A crane lifts an underwater vehicle by one swivel eye, and this part passes the load into the hull: 15.7 kN in any direction, acting up to 65 mm above the part's top. The hull is an aluminium tube of 265 mm outside radius with a 15 mm wall, in which threads may be no more than M5 and 8.2 mm deep. Measured along the crown from the part's middle, it carries the eye (M20, 30 mm shank) at −45 mm, a beacon (M12, 15 mm stud) at −105 and an acoustic modem at +80, whose M24 x 1.5 thread continues as a 20 mm stem through the hull. A cover needs M5 threads at ±132 mm. The room under that cover is 310 x 92 mm. Sea water; four a year.

The wall allows only small blind threads, so the load has to be spread over many of them. Twelve M5 screws stand in two rows 54 mm apart, at 30 mm pitch, centred under the eye. In A4-80 their proof load is 12 x 8.5 = 102 kN. The hard case is a sideways pull 99 mm above the hull: 1,554 N m, or about 3.9 kN on each screw of the far row.

The block is milled from 6061-T6, which makes no galvanic couple with the hull. It is 290 x 76 mm, and its underside is cut to the hull's 265 mm radius so that it bears over its whole area. The top lies 34 mm above the crown, which gives the eye's 30 mm shank full thread. Screw heads are sunk to 7.7 mm above the crown, so M5 x 16 screws engage 6.9 mm of the hull's thread. The modem's thread goes right through, and its stem locates the block.

CAD program (build123d, mm):

```python
"""Lifting saddle."""

import math
from typing import NamedTuple
from build123d import *

PORT_PITCH = 1.5
PITCH = {2.5: 0.45, 3: 0.5, 4: 0.7, 5: 0.8, 6: 1, 8: 1.25, 10: 1.5, 12: 1.75, 16: 2, 20: 2.5}  # ISO 261
CLEARANCE = {2.5: 2.7, 3: 3.4, 4: 4.5, 5: 5.5, 6: 6.6, 8: 9, 12: 13.5, 16: 17.5}  # ISO 273
CAP_HEAD = {4: 7, 5: 8.5, 6: 10, 8: 13, 12: 18, 16: 24}  # ISO 4762
DRILL_POINT = 118


class Arc(NamedTuple):
    """A corner of a section that is reached along an arc; a positive radius turns left."""

    r: float
    z: float
    radius: float


class Holes(NamedTuple):
    """Equal holes. Each place lies on the face, with Z pointing out of the metal."""

    places: list
    d: float
    depth: float
    blind: bool = False
    tap: float = 0
    pitch: float = 0
    thread: float = 0
    sink: float = 0
    seat: tuple = ()
    ream: bool = False
    flat: bool = False


def tapped(places, size, depth, pitch=0, through=False, relief=2):
    pitch = pitch or PITCH[size]
    drilled = depth if through else round(depth + relief * pitch, 1)
    return Holes(places, round(size - pitch + 0.01, 1), drilled, not through, size, pitch, depth)


def counterbored(places, size, depth, seat):
    return Holes(places, CLEARANCE[size], depth, seat=(CAP_HEAD[size] + 1, seat))


def facing(point, way):
    """A place whose Z points that way."""
    return Location(Plane(point, x_dir=(1, 0, 0), z_dir=way) if abs(way[0]) < 1e-9 else Plane(point, z_dir=way))


def on_face(points, z, way=1):
    return [facing((x, y, z), (0, 0, way)) for x, y in points]


HULL_R = 265
SECTION = 840  # three equal sections
HULL_X = [850 + k * SECTION for k in range(4)]
NOSE_SHOULDER, NOSE_LENGTH = 270, 315
NOSE_TIP = HULL_X[-1] + NOSE_SHOULDER + NOSE_LENGTH
WELL_X = (2000, 2310)
SADDLE_L, SADDLE_W, SADDLE_TOP, SADDLE_CORNER = 290, 76, 34, 8
SADDLE_X = sum(WELL_X) / 2
BEACON_X, EYE_X, MODEM_X = 2050 - SADDLE_X, 2110 - SADDLE_X, 2235 - SADDLE_X
MODEM_THREAD = 24
SADDLE_SCREWS, SADDLE_FOOT = [(EYE_X + x, y) for x in range(-75, 76, 30) for y in (-27, 27)], 7.7  # A4-80: 102 kN, against a snatch of 16
WELL_SCREWS = [(-132, 0), (132, 0)]
SADDLE_HOLES = [
    counterbored(on_face(SADDLE_SCREWS, SADDLE_TOP), 5, SADDLE_TOP + 3, SADDLE_TOP - SADDLE_FOOT),
    tapped(on_face([(EYE_X, 0)], SADDLE_TOP), 20, SADDLE_TOP + 1, through=True),  # swivel eye
    tapped(on_face([(MODEM_X, 0)], SADDLE_TOP), MODEM_THREAD, SADDLE_TOP + 1, PORT_PITCH, through=True),
    tapped(on_face([(BEACON_X, 0)], SADDLE_TOP), 12, 19),
    tapped(on_face(WELL_SCREWS, SADDLE_TOP), 5, 14),
]


def chamfered(section):
    """A section's corners as (r, z, radius of the arc that reaches it), with its chamfers cut."""
    out = []
    for before, corner, after in zip(section[-1:] + section[:-1], section, section[1:] + section[:1]):
        if isinstance(corner, Arc):
            out.append(tuple(corner))
        elif len(corner) == 2:
            out.append((*corner, 0))
        else:
            for other in (before, after):
                share = corner[2] / math.dist(corner[:2], other[:2])
                out.append((corner[0] + (other[0] - corner[0]) * share, corner[1] + (other[1] - corner[1]) * share, 0))
    return out


def section_sketch(section, grooves=()):
    points = chamfered(section)
    with BuildSketch(Plane.XZ) as sketch:
        with BuildLine():
            for start, end in zip(points[-1:] + points[:-1], points):
                if end[2]:
                    RadiusArc(start[:2], end[:2], -end[2])
                else:
                    Line(start[:2], end[:2])
        make_face()
        for groove in grooves:
            with Locations(((groove.root + groove.mouth) / 2, (groove.z0 + groove.z1) / 2)):
                Rectangle(abs(groove.mouth - groove.root), groove.z1 - groove.z0, mode=Mode.SUBTRACT)
    return sketch.sketch


def turn(section, grooves=(), mode=Mode.ADD):
    """Revolves a section about Z in the part being built."""
    revolve(section_sketch(section, grooves), Axis.Z, mode=mode)


def drill(patterns):
    """Cuts patterns of holes in the part being built. Threads are plain, at their major diameter."""
    for holes in patterns:
        r = holes.d / 2
        if holes.sink:
            mouth = [(holes.sink / 2 + 2, 2), (r, r - holes.sink / 2)]
        elif holes.seat:
            mouth = [(holes.seat[0] / 2, 1), (holes.seat[0] / 2, -holes.seat[1]), (r, -holes.seat[1])]
        elif holes.tap:
            mouth = [(holes.tap / 2, 2), (holes.tap / 2, -holes.thread), *[(r, -holes.thread)] * holes.blind]
        else:
            mouth = [(r, 0.4)]
        point = (holes.blind and not holes.flat) * r / math.tan(math.radians(DRILL_POINT / 2))
        bottom = [(r, -holes.depth)] * (holes.blind or not holes.tap) + [(0, -holes.depth - point)]
        with BuildPart() as cutter:
            turn([(0, mouth[0][1]), *mouth, *bottom])
        add([place * cutter.part.solid() for place in holes.places], mode=Mode.SUBTRACT)


def hull_cylinder(centre_z, r=HULL_R):
    """Cuts the hull's round out of the underside of the part being built."""
    with Locations((0, 0, centre_z)):
        Cylinder(r, 3 * NOSE_TIP, rotation=(0, 90, 0), mode=Mode.SUBTRACT)


with BuildPart() as saddle:
    with BuildSketch(Plane.XY.offset(-5)):
        RectangleRounded(SADDLE_L, SADDLE_W, SADDLE_CORNER)
    extrude(amount=SADDLE_TOP + 5)
    hull_cylinder(-HULL_R)
    drill(SADDLE_HOLES)

result = saddle.part
```
